Two upright plates, one on each side, carry the bowl and motor of a spin rinse dryer on four rubber mounts.

- Datum: the front mounts' centres, at the drip tray's top. The rear mounts are 202 mm behind.
- The bowl back's rear face has its centre 140.3 mm behind and 144 mm above the datum. The axis falls 10° to the rear; ahead of that face the bowl is 283.8 mm across.
- Outer faces of the pair: 240 mm apart.
- Two cross plates, 6.35 mm thick and square to the axis, join them. One lies on the bowl's back, 20 to 132 mm below the axis, with tenons from 96 to 118. The other starts 114 mm behind it, with tenons from 88 to 104.
- Level feet, 34 x 40 mm, lie 20 mm above the tray: outside at the front, inside at the rear.
- The motor plate, on the motor's tail, sits between the pair and 3 mm clear of each side. Its rear face is 132.35 mm behind the bowl back's.
- The pair carries 28 kg plus 290 N of turning unbalance, and sways 1 mm. Leaks cross the tray below.
- An earth wire and cables are fixed here.
- 300 a year.

Both sides can be the same flat part, since only the welded feet differ. It is laser cut from 4.76 mm 304 plate, which needs no paint above a wet tray.

- **Stepped top:** under the bowl the edge runs parallel to the axis, 90 mm below it. The plate's inner corner is then 146.2 mm from the axis and clears the bowl's 141.9 mm radius by 4.3 mm. In the 4 mm fillet at the step the gap narrows to 1.9 mm, which is enough, since the bowl is bolted to the frame and sways with it. Behind the bowl the plate rises to 20 mm below the axis, so the front cross plate is welded over its full height.
- **Lower edge:** it is level and 8 mm above the tray, which leaves room for the sway and lets leaks pass.
- **Slots:** they take the cross plates' tenons with 0.1 mm all round, so the frame locates itself for welding and the 10° comes from the laser.
- **Two windows:** they save about 0.2 kg per plate.
- **Small holes:** an M4 thread takes the earth stud, and two pairs of 5 mm holes take cable ties.

The model, in CadQuery:

```python
"""Frame side, in side view: x runs to the rear and y up; in the names below, y is the depth to the rear and z the height. The datum, the front mounts' centres at the tray's top, is at x = 268, y = 704."""

import math
import cadquery as cq

SLAB = 12.7  # 1/2 in plate
THICK = 19  # 3/4 in polypropylene
PLATE = 4.76  # 3/16 in plate
HEAVY = 6.35  # 1/4 in plate
TILT = 10
MOUTH_AT = (0, 125, 898)
SIN, COS = math.sin(math.radians(TILT)), math.cos(math.radians(TILT))
HIGH_Z = 685
BASE_Z = HIGH_Z + THICK
BOWL_L = 275
WELD_GAP = 0.1
BACK_W = -BOWL_L - SLAB
HOUSING_END = -126
PLATE_Z = HOUSING_END - HEAVY  # rear face of the motor plate
FRAME_Y = 248
FRAME_Z = BASE_Z + 8
FRAME_LOW_V, FRAME_HIGH_V = -90, -20
SADDLE_TENON, BRACE_TENON = (-118, -96), (-104, -88)  # they locate the cross plates in the sides
BRACE_W = -408
FRAME_EARTH = (-29, -330)
TIE_HOLE, TIE_HOLE_PITCH = 5, 11  # a cable tie goes through a pair of these
FRAME_TIES = [(-29, -370, 90), (-29, -308, 90)]


def side_view(v, w):
    return MOUTH_AT[1] + v * SIN - w * COS, MOUTH_AT[2] + v * COS + w * SIN


def level_at(v, y):
    """The height, at depth y, of the line that runs parallel to the bowl's axis, v above it."""
    return MOUTH_AT[2] + (v - (y - MOUTH_AT[1]) * SIN) / COS


def polar(r, angle):
    return r * math.cos(math.radians(angle)), r * math.sin(math.radians(angle))


def circle_of(r, count, start=0):
    return [polar(r, start + 360 * k / count) for k in range(count)]


def tie_holes(ties, pitch):
    return [(x + dx, y + dy) for x, y, a in ties for dx, dy in circle_of(pitch / 2, 2, a)]


def drill(d, points):
    return cq.Workplane("XY").pushPoints(points).circle(d / 2).extrude(PLATE)


def outline(points):
    """A closed plate; a third number rounds that corner."""
    plate = cq.Workplane("XY").polyline([p[:2] for p in points]).close().extrude(PLATE)
    for p in points:
        if len(p) > 2 and p[2]:
            corner = cq.selectors.NearestToPointSelector((p[0], p[1], PLATE / 2))
            plate = plate.edges("|Z").edges(corner).fillet(p[2])
    return plate


def side_cutout(v0, v1, w0, w1, r=0):
    return outline([(*side_view(*p), r) for p in ((v0, w0), (v1, w0), (v1, w1), (v0, w1))])


def make_frame_side():
    rear_y, rear_z = side_view(FRAME_HIGH_V, BACK_W + PLATE_Z)
    part = outline([
        (FRAME_Y, FRAME_Z),
        (rear_y - (rear_z - FRAME_Z) * SIN / COS, FRAME_Z),
        (rear_y, rear_z),
        side_view(FRAME_HIGH_V, BACK_W),
        (*side_view(FRAME_LOW_V, BACK_W), 4),
        (FRAME_Y, level_at(FRAME_LOW_V, FRAME_Y), 10),
    ])
    part = part.cut(side_cutout(-84, -38, -396, -312, 8))
    part = part.cut(side_cutout(-133, -107, -255, -175, 8))
    for (v0, v1), w in ((SADDLE_TENON, BACK_W - HEAVY), (BRACE_TENON, BRACE_W)):
        part = part.cut(side_cutout(v0 - WELD_GAP, v1 + WELD_GAP, w - WELD_GAP, w + HEAVY + WELD_GAP))
    part = part.cut(drill(4, [side_view(*FRAME_EARTH)]))
    return part.cut(drill(TIE_HOLE, [side_view(*p) for p in tie_holes(FRAME_TIES, TIE_HOLE_PITCH)]))


result = make_frame_side()
```
